A micro servo hangs under the deck of a desktop robot arm, and this piece clamps it there by its ears. Take the middle of the servo's case as datum, x along the case.

The case is 22.8 x 12.2 mm. The ears reach x ±16.15, are 12.2 wide and 2.5 thick, and lie against the deck's underside. The deck has two 2.6 mm holes at y ±9.3 for M3 screws from below. The servo's flat lead, 3.3 mm wide, leaves one end of the case 11.9 mm below the ears, and the clamp has to slide up past it.

The base plate's top is 11.5 mm below the ears. It is laser-cut from 3 mm MDF and has a round-ended opening of 39.8 x 26.8 mm under the servo.

The clamp carries the turret's 1.4 N and helps to hold the case against 0.18 N m of twist. 200 a year, for dry rooms.

The base plate's opening leaves an offcut that is large enough, so the clamp is cut from that: 3 mm MDF, round-ended, 39.4 x 26.4 mm, 0.2 mm inside the opening's edge all round.

That outline covers the ears fully. The window of 23.3 x 12.6 mm follows the case with about 0.2 mm a side, which lets the case's flanks take the twist, and leaves 4.5 mm of each ear resting on board. At one end a notch 2 mm deep and 5 mm wide takes a little of that, to let the lead through while the clamp slides up.

Two 3.2 mm holes at y ±9.3 pass the M3 screws, which cut their thread in the deck. They leave 1.4 mm of board to the window and 2.3 mm to the outer edge. This is narrow. The turret's 1.4 N is little, and the twist puts at most 0.18 / 0.0186 = 9.7 N sideways on each screw, about 1 MPa on the hole's wall. Tightening is the hard load: the ears hold the clamp 2.5 mm off the deck, so each screw bends its side of the clamp between the ears, which bear 11.65 mm to either side of it. The 3.7 x 3 mm of board left at each hole has a section modulus of 5.6 mm³, and at about 25 MPa for MDF it breaks at a pull of some 24 N. So the screws are turned only until the ears have no play, never run down hard; the threads they cut keep them there. With its screw heads the clamp takes about 5.4 mm of the 11.5 mm below the ears.

The part in FreeCAD (millimetres):

```python
"""Base collar."""

import FreeCAD as App
import Part
from FreeCAD import Vector

T = 3  # each batch of board is gauged, 3 to 3.2
CLEAR = 3.2  # M3 clearance
WINDOW = (23.3, 12.6)  # SG90 case
LEAD_NOTCH = (2, 5)
COLLAR_PITCH = 18.6
OPENING = (39.8, 26.8)


def servo_window(hole, notch=False):
    """Window for an SG90, a notch for its lead at +x, and the collar's two screws."""
    window = Part.makeBox(WINDOW[0], WINDOW[1], T, Vector(-WINDOW[0] / 2, -WINDOW[1] / 2, 0))
    cutters = []
    if notch:
        cutters.append(Part.makeBox(
            2 * LEAD_NOTCH[0], LEAD_NOTCH[1], T,
            Vector(WINDOW[0] / 2 - LEAD_NOTCH[0], -LEAD_NOTCH[1] / 2, 0)))
    for y in (-COLLAR_PITCH / 2, COLLAR_PITCH / 2):
        cutters.append(Part.makeCylinder(hole / 2, T, Vector(0, y, 0)))
    return window.multiFuse(cutters).removeSplitter()


length, width = OPENING[0] - 0.4, OPENING[1] - 0.4
r = width / 2
x = length / 2 - r  # centres of the round ends

outline = Part.Wire([
    Part.LineSegment(Vector(-x, -r, 0), Vector(x, -r, 0)).toShape(),
    Part.Arc(Vector(x, -r, 0), Vector(x + r, 0, 0), Vector(x, r, 0)).toShape(),
    Part.LineSegment(Vector(x, r, 0), Vector(-x, r, 0)).toShape(),
    Part.Arc(Vector(-x, r, 0), Vector(-x - r, 0, 0), Vector(-x, -r, 0)).toShape(),
])
collar = Part.Face(outline).extrude(Vector(0, 0, T))
collar = collar.cut(servo_window(CLEAR, notch=True))

result = collar
Part.show(result)
```
